The rear wall of a small flux hopper, 200 a year, has to send 6 litres of hot, dry flux (75 N, up to 150 °C) down to an outlet. Measure z up from the floor plate and y back from the front wall's outer face. The mouth, at z 356, is 226 mm wide and 98 deep outside; the outlet is 32 mm wide and ends at y 32. Side walls stand upright from the mouth down to z 130, then run in to the outlet's width. The hopper leans up to 20 degrees back and 16 sideways in use, and flux needs a fall of 35 degrees to run.

The wall must be upright near the mouth, for volume, and steep below, for flow. One bend in one sheet does both: 0.76 mm DC01, laser cut, bent on a 1 mm radius, welded in and powder coated. Flux of 75 N needs no thicker wall once four sides are joined.

The upright part has its outer face at y 98. The bend lies at z 203.5, 1.5 mm below the point where the side walls are to turn in, so the corners lie close together for welding. From it the sheet runs forward 65 mm while falling 203 mm, a slope of 72 degrees. With the hopper leaned 20 degrees the wrong way, 52 remain, above the 35 that flux needs. That holds for the middle of the wall only. The corner where it meets a side wall is flatter, and sets the height of the bend. With the side walls' turn at the brief's z 130 and the bend at z 128.5, that corner falls 48 degrees with the hopper upright, but on the low side only 23 with both leans: 12 too few, so flux stays there. With both 75 mm higher it falls 60 degrees upright and 35.4 with both leans. The longer slopes cost 0.94 litres; 44 mm more of upright wall, up to a mouth at z 400, gives 0.95 back and keeps the 6 litres.

This needs the other walls to match. The designer of the side and front walls is asked to raise the side walls' turn 75 mm, from z 130 to 205, with the front wall's edges following it, and the top of all three 44 mm, from z 356 to 400. The back is drawn to suit.

The width follows the side walls: 226 mm down to z 202, then tapering to 32 mm at the outlet. The lower edge is cut square to the sheet and stops 0.2 to 0.4 mm above the floor plate, which leaves the weld a gap rather than a clash.

The part in build123d (millimetres):

```python
"""Hopper back. The origin is in the middle of the width, 49 mm behind the front wall's outer face and 220 mm above the floor plate."""

import math
from build123d import *

Z = Vector(0, 0, 1)
HOPPER_W = 226
HOPPER_D = 98
HOPPER_T = 0.76
HOPPER_TOP, HOPPER_KNEE, HOPPER_BEND = 180, -15, 1  # the knee is high enough for the corners to fall 35 degrees with both leans
HOPPER_LOW, HOPPER_NECK = -220, 32  # sides and back run down to the spout


def outline(*corners):
    """A face on XY through (x, y), or (x, y, radius) where the corner is rounded."""
    ends, edges = [], []
    for before, (x, y, *radius), after in zip(corners[-1:] + corners[:-1], corners, corners[1:] + corners[:1]):
        p = Vector(x, y)
        if not radius or not radius[0]:
            ends.append((p, p))
            continue
        u, v = (Vector(*before[:2]) - p).normalized(), (Vector(*after[:2]) - p).normalized()
        half = math.acos(u.dot(v)) / 2
        a, b = p + u * (radius[0] / math.tan(half)), p + v * (radius[0] / math.tan(half))
        edges.append(Edge.make_three_point_arc(a, p + (u + v).normalized() * (radius[0] / math.sin(half) - radius[0]), b))
        ends.append((a, b))
    edges += [Edge.make_line(a[1], b[0]) for a, b in zip(ends, ends[1:] + ends[:1]) if (a[1] - b[0]).length > 1e-6]
    face = Face(Wire(edges))
    return face if face.normal_at().Z > 0 else -face


def folded(points, t, r):
    """The section of a bent sheet: points run along one face, the metal lies to their right, r is the inside radius."""
    p = [Vector(*q) for q in points]
    ways = [(b - a).normalized() for a, b in zip(p, p[1:])]
    near, far = [], []
    for q, u, v in zip(p, ways[:1] + ways, ways + ways[-1:]):
        turn = u.cross(v).Z
        across = q + (u + v).cross(Z) * (t / (1 + u.dot(v)))
        radii = (0, 0) if abs(turn) < 1e-6 else (r, r + t) if turn > 0 else (r + t, r)
        near.append((q.X, q.Y, radii[0]))
        far.append((across.X, across.Y, radii[1]))
    return outline(*near, *far[::-1])


BACK_LINE = [(HOPPER_NECK - HOPPER_D / 2, HOPPER_LOW + 0.4), (HOPPER_D / 2 - HOPPER_T, HOPPER_KNEE - 1.5), (HOPPER_D / 2 - HOPPER_T, HOPPER_TOP)]  # its inner face

edge = [(HOPPER_NECK / 2, HOPPER_LOW), (HOPPER_W / 2, HOPPER_KNEE - 3), (HOPPER_W / 2, HOPPER_TOP)]
with BuildPart() as back:
    extrude(Plane.YZ * folded(BACK_LINE, HOPPER_T, HOPPER_BEND), HOPPER_W, both=True)
    extrude(Plane.XZ * outline(*edge, *[(-x, z) for x, z in edge[::-1]]), HOPPER_D, both=True, mode=Mode.INTERSECT)

result = back.part
```
